This is the fixed body of an 80 mm robot joint, 1,000 a year: a gear's greased brim (62 bore, 80 outside) is clamped to its front face, z = 0, by M3 screws at twelve places on a 74 mm circle from −9°, with a 3 mm dowel at 6°, under 66 N m. In front it holds a shaft bearing, 37 × 7, at z 1 to 8 with 125 N of thrust either way, and a 37 × 4 seal at 9.6 to 13.6, inside a flexing sleeve of 42.2 bore whose diaphragm starts at z = 2.5; a turning collar starts at z = 15. Behind, a 60 mm stator core lies at −2.5 to −12.5, its coils reaching 1.9 further forward, and an end plate with a 70 mm register and a 0.5 mm steel shield on its floor meets the body at −15.5, with M2 screws every 60° from 30° and a 2 mm dowel at 180°, all on 65 mm; the body runs hot.

The gear and the shaft must share one axis, so the brim's pilot and the bearing's seat are turned in the same chucking, from a 6061 billet that also carries the stator's heat away. The pilot is 2 mm high and stays 0.5 below the diaphragm. The hub is 40.6 across, 0.8 clear of the sleeve before it flexes, and ends at 14.1, short of the collar.

The bearing seat is 0.03 tight, with a shoulder behind and a snap ring groove in front, so thrust is held both ways. The stator's bore is 0.06 tight: more would dish the clamping face. Both seats want retaining compound, since aluminium outgrows steel when hot. The stator also swells the body, so rim and rear register are turned 0.03 small.

A groove 1.4 wide and 0.75 deep in the front face takes a 1 mm O-ring. The 7.5 mm rim is threaded right through for the M3 screws.

CAD program (CadQuery, mm):

```python
"""Motor housing."""

import math
import cadquery as cq

BODY_D = 80
LENGTH = 72.5
EDGE = 0.5  # chamfer on outer rims
LEAD = 0.3  # lead-in on seats, pilots and holes
SNUG = 0.005  # play of the pilots that centre gear and shaft (transition fits, drawn home by their screws)
SHRINK = 0.06  # interference of the stator, put in at 130 C with retaining compound: light enough to leave the brim's face flat within 0.01
SWELL, PILOT_SWELL = 0.03, 0.01  # what that adds to the housing's waist and rim, and to the brim's pilot
SEAT_GRIP = 0.03  # interference of the front bearing in the housing, put in with retaining compound, which keeps it on its shoulder when hot
PITCH = {2: 0.4, 2.5: 0.45, 3: 0.5}
DRILL_POINT = 140
DOWEL_IN = 3.5
DOWEL_SEAT_D = 2.03
DOWEL_ANGLE = 180
FLANGE_T = 3
RING_T = 15
RING_PCD = 74
RING_HOLES = 12
RING_ANGLE = -9
RING_HOLE_ANGLES = [RING_ANGLE + 360 / RING_HOLES * k for k in range(RING_HOLES)]
BRIM_DOWEL_SEAT_D = 2.98
BRIM_DOWEL_ANGLE = RING_ANGLE + 180 / RING_HOLES  # midway between two holes
SPLINE_T = 6
BRIM_T = 3
BRIM_BORE = 62
BRIM_PILOT_H = 2
LAND_H = 1.5
CORD, GLAND_W, GLAND_DEPTH, BRIM_ORING_D = 1, 1.4, 0.75, 66  # O-rings
STATOR_D = 60
STACK = 10
ROTOR_L = 11
FRONT_SPACER_L = 3
CLIP_GROOVE_D = 38.2
CLIP_GROOVE_W = 1.6
FRONT_BEARING_D, FRONT_BEARING_W = 37, 7  # 6805
SHAFT_SEAL_D = 37
SHAFT_SEAL_T = 4
HOUSING_FLANGE_T = 7.5
WAIST_H = 6.5
WAIST_D = 70
HUB_D, WEB_BORE, WEB_T, STATOR_DOWN, STATOR_LEDGE, STATOR_LEAD = 40.6, 34.6, 1, 2.5, 1, 0.8
PLATE_RECESS = 2
SHIELD_T = 0.5
PLATE_PCD = 65
PLATE_THREAD = 4.5
PLATE_SCREW_ANGLES = [30 + 60 * k for k in range(6)]
Z_FLANGE = LENGTH - FLANGE_T
Z_SPLINE = Z_FLANGE - SPLINE_T
Z_RING_TOP = Z_SPLINE - LAND_H
Z_RING = Z_RING_TOP - RING_T
Z_HOUSING = Z_RING - BRIM_T
Z_SHELF = Z_HOUSING - HOUSING_FLANGE_T - WAIST_H
Z_PLATE = Z_SHELF - PLATE_RECESS
Z_STATOR = Z_HOUSING - STATOR_DOWN - STACK
Z_ROTOR = Z_STATOR + (STACK - ROTOR_L) / 2
Z_FRONT_BEARING = Z_ROTOR + ROTOR_L + FRONT_SPACER_L
Z_SHOULDER = Z_FRONT_BEARING + FRONT_BEARING_W
Z_SHAFT_SEAL = Z_SHOULDER + CLIP_GROOVE_W
HOUSING_L = Z_HOUSING - Z_PLATE - SHIELD_T
HUB_H = Z_SHAFT_SEAL + SHAFT_SEAL_T + EDGE - Z_HOUSING


def polar(r, angle, z=0.0):
    return (r * math.cos(math.radians(angle)), r * math.sin(math.radians(angle)), z)


def circle_of(pcd, angles, z=0.0):
    return [polar(pcd / 2, a, z) for a in angles]


def broken(corners):
    """Corners (diameter, z) or (diameter, z, chamfer) of a closed half section, as points (radius, z)."""
    points = []
    for before, (d, z, *size), after in zip(corners[-1:] + corners[:-1], corners, corners[1:] + corners[:1]):
        here = cq.Vector(d / 2, z)
        for other in (before, after) if size else (None,):
            p = here + (cq.Vector(other[0] / 2, other[1]) - here).normalized() * size[0] if other else here
            points.append((p.x, p.y))
    return points


def turned(corners):
    return cq.Workplane("XZ").polyline(broken(corners)).close().revolve(360, (0, 0), (0, 1))


def ring_section(bore, outside, z0, z1):
    return [(bore, z0), (outside, z0), (outside, z1), (bore, z1)]


def drill_depth(thread_depth, d):
    """Full-diameter depth of the core hole under a blind thread."""
    return thread_depth + 2.5 * PITCH[d]


def point_h(d):
    return d / 2 / math.tan(math.radians(DRILL_POINT / 2))


def tapped_section(d, depth):
    """A blind thread with its mouth at z = 0, running to -z."""
    core, deep = d - PITCH[d], drill_depth(depth, d)
    return [(0, 0), (d + 0.2, 0), (d, -0.1), (d, -depth), (core, -depth), (core, -deep), (0, -deep - point_h(core))]


def blind_section(d, depth):
    return [(0, 0), (d + 2 * LEAD, 0), (d, -LEAD), (d, -depth), (0, -depth - point_h(d))]


BEARING_FOOT, CLIP_FOOT = Z_FRONT_BEARING - Z_HOUSING, Z_SHOULDER - Z_HOUSING
HOUSING_RIM_D, PLATE_PILOT_D, BRIM_PILOT_D = BODY_D - SWELL, WAIST_D - SNUG - SWELL, BRIM_BORE - SNUG - PILOT_SWELL  # as turned, before the stator is in
HOUSING = [
    (STATOR_D - SHRINK, -HOUSING_L, STATOR_LEAD), (PLATE_PILOT_D, -HOUSING_L, LEAD), (PLATE_PILOT_D, -HOUSING_FLANGE_T),
    (HOUSING_RIM_D, -HOUSING_FLANGE_T, EDGE), (HOUSING_RIM_D, 0, LEAD), (BRIM_PILOT_D, 0), (BRIM_PILOT_D, BRIM_PILOT_H, LEAD), (HUB_D, BRIM_PILOT_H), (HUB_D, HUB_H, LEAD),
    (SHAFT_SEAL_D, HUB_H, EDGE), (SHAFT_SEAL_D, CLIP_FOOT - EDGE), (FRONT_BEARING_D - SEAT_GRIP, CLIP_FOOT - 2 * EDGE), (FRONT_BEARING_D - SEAT_GRIP, BEARING_FOOT),
    (WEB_BORE, BEARING_FOOT), (WEB_BORE, BEARING_FOOT - WEB_T), (STATOR_D - 2 * STATOR_LEDGE, BEARING_FOOT - WEB_T),
    (STATOR_D - 2 * STATOR_LEDGE, -STATOR_DOWN), (STATOR_D - SHRINK, -STATOR_DOWN)]
CLIP_GROOVE = ring_section(FRONT_BEARING_D, CLIP_GROOVE_D, CLIP_FOOT, CLIP_FOOT + CLIP_GROOVE_W)
GLAND = ring_section(BRIM_ORING_D + CORD - GLAND_W, BRIM_ORING_D + CORD + GLAND_W, -GLAND_DEPTH, 0)
BRIM_DOWEL_PLACE = polar(RING_PCD / 2, BRIM_DOWEL_ANGLE)

brim_dowel_hole = turned(blind_section(BRIM_DOWEL_SEAT_D, DOWEL_IN + EDGE)).translate(BRIM_DOWEL_PLACE)
plate_thread = turned(tapped_section(2, PLATE_THREAD)).rotate((0, 0, 0), (1, 0, 0), 180).val()
plate_threads = (
    cq.Workplane("XY")
    .pushPoints(circle_of(PLATE_PCD, PLATE_SCREW_ANGLES, -HOUSING_L))
    .eachpoint(lambda loc: plate_thread.moved(loc), True)
)
plate_dowel_hole = (
    turned(blind_section(DOWEL_SEAT_D, DOWEL_IN + EDGE))
    .rotate((0, 0, 0), (1, 0, 0), 180)
    .translate(polar(PLATE_PCD / 2, DOWEL_ANGLE, -HOUSING_L))
)

housing = (
    turned(HOUSING)
    .cut(turned(CLIP_GROOVE))
    .cut(turned(GLAND))
    .copyWorkplane(cq.Workplane("XY"))
    .pushPoints(circle_of(RING_PCD, RING_HOLE_ANGLES))
    .cskHole(3, 3.2, 90, HOUSING_FLANGE_T)  # M3
    .cut(brim_dowel_hole)
    .cut(plate_threads)
    .cut(plate_dowel_hole)
)

result = housing
```
